Needed: the floor under the lower row of a sixteen-port module cage, 50,000 a year. It goes on from below, over pins that already hang down.

- Measure x from the mouth, y from the middle, z from the board.
- Ports stand on z = 0.58. At x = 11.3, a 0.08 spring sheet and a 0.25 folded tab must fit between floor and board.
- Connectors fill everything behind x = 47.6.
- Side walls lie between y = ±56.875 and ±57.125. At x = 20.5 and 38.5 they are notched 5.1 long up to z = 0.88, and above that carry 1.5 square lances at z = 3.4, free edge up, standing 0.33 out.
- Seven dividers at 14.25 pitch, one at y = 0, pass down through the floor: tabs 2.2 long at x = 11.3 and 3.3 at 33.6, folded sideways; pegs 2.5 long at 4.5; pin shoulders 2.0 long at 16, 27 and 44. All are 0.25 thick.

Between the port floor at 0.58 and the 0.33 needed underneath, exactly 0.25 remains for the sheet. Nickel silver, nickel plated, suits a progressive die and makes ears that spring over the lances.

The plate is 47.6 long and 113.65 wide, 0.05 clear of each side wall. Only four ears, 5 wide, pass through the wall notches and turn up outside to z = 5.2. Their 1.7 square windows snap over the lances as the plate is pushed up. The edge is relieved beside each ear so that the bend does not tear.

Tab slots are 1.0 wide and 2.8 or 4.1 long, because the tabs need room for their fold radius. Pegs don't fold, so their slits are 0.35 wide and hold the dividers on pitch at the mouth. The pin slots are 2.5 x 0.35 and let the 2.0 shoulders through to the board.

The model, in CadQuery:

```python
"""Bottom plate."""

import cadquery as cq

T, BEND_R = 0.25, 0.3
STRIP_T = 0.08  # of the spring strip: thicker, its hem would crack and its short fingers take a set
COLUMNS, PITCH = 8, 14.25
STANDOFF = STRIP_T + T
HALF_W = (COLUMNS * PITCH + T) / 2
COLUMN_Y = [(i - (COLUMNS - 1) / 2) * PITCH for i in range(COLUMNS)]
DIVIDER_Y = [y + PITCH / 2 for y in COLUMN_Y[:-1]]
PLAY = 0.05
ROOF_TABS = ((11.3, 2.2, 2.8), (33.6, 3.3, 4.1), (51.2, 3.3, 4.1))
FLOOR_TABS = ROOF_TABS[:2]
TAB_SLOT_W = 1.0
PEG_X = 4.5  # flush keys under the spring strips, which hold the dividers on pitch at the mouth
PIN_SHOULDER = 2.0
PIN_X = (16, 27, 44, 52, 60)
WINDOW = 1.7
EAR_X, EAR_W, EAR_H, EAR_CATCH_Z = (20.5, 38.5), 5, 5.2, 3.4
KEY_L = 2.5
KEY_SLIT_W = 0.35
NOSE_X = 38.4
NOSE_L = 9.2
PORT_L = NOSE_X + NOSE_L  # the housing's face is the second stop for a module, 47.5 long
FRONT = (False, True, False)


def bent_block(half_width, bottom, radius):
    """A block as long as the plate, with its two lower long edges rounded."""
    return (
        cq.Workplane(origin=(0, 0, bottom))
        .box(PORT_L, 2 * half_width, EAR_H - bottom, centered=FRONT)
        .edges("|X and <Z")
        .fillet(radius)
    )


def tab_slots(tabs):
    slots = cq.Workplane()
    for place, _, length in tabs:
        slots = (
            slots.pushPoints([(place, y) for y in DIVIDER_Y])
            .slot2D(length, TAB_SLOT_W)
            .extrude(EAR_H)
        )
    return slots


def peg_slits():
    return (
        cq.Workplane()
        .pushPoints([(PEG_X, y) for y in DIVIDER_Y])
        .rect(KEY_L + 2 * PLAY, KEY_SLIT_W)
        .extrude(EAR_H)
    )


# Floor of the lower ports, open at the rear for the connectors
channel = bent_block(HALF_W + T, STANDOFF, BEND_R + T).cut(
    bent_block(HALF_W, STANDOFF + T, BEND_R)
)

# the plate lies between the side walls, and only its ears pass under them
reliefs = (
    cq.Workplane()
    .pushPoints([(x, s * (HALF_W - T)) for x in EAR_X for s in (-1, 1)])
    .rect(EAR_W + 4 * T, 4 * T)
    .extrude(EAR_H)
    .edges("|Z")
    .fillet(T / 2)
)
ears = (
    cq.Workplane()
    .pushPoints([(x, 0) for x in EAR_X])
    .rect(EAR_W, 2 * (HALF_W + 2 * T))
    .extrude(EAR_H)
)
outline = (
    cq.Workplane()
    .box(PORT_L, 2 * (HALF_W - T - PLAY), EAR_H, centered=FRONT)
    .cut(reliefs)
    .union(ears)
)

pin_slots = (
    cq.Workplane()
    .pushPoints([(x, y) for x in PIN_X if x < PORT_L for y in DIVIDER_Y])
    .slot2D(PIN_SHOULDER + 2 * T, KEY_SLIT_W)
    .extrude(EAR_H)
)
windows = (
    cq.Workplane(origin=(0, 0, EAR_CATCH_Z))
    .pushPoints([(x, 0) for x in EAR_X])
    .box(WINDOW, 2 * (HALF_W + 2 * T), WINDOW)
)

plate = (
    channel.intersect(outline)
    .cut(tab_slots(FLOOR_TABS))
    .cut(peg_slits())
    .cut(pin_slots)
    .cut(windows)
)

result = plate
```
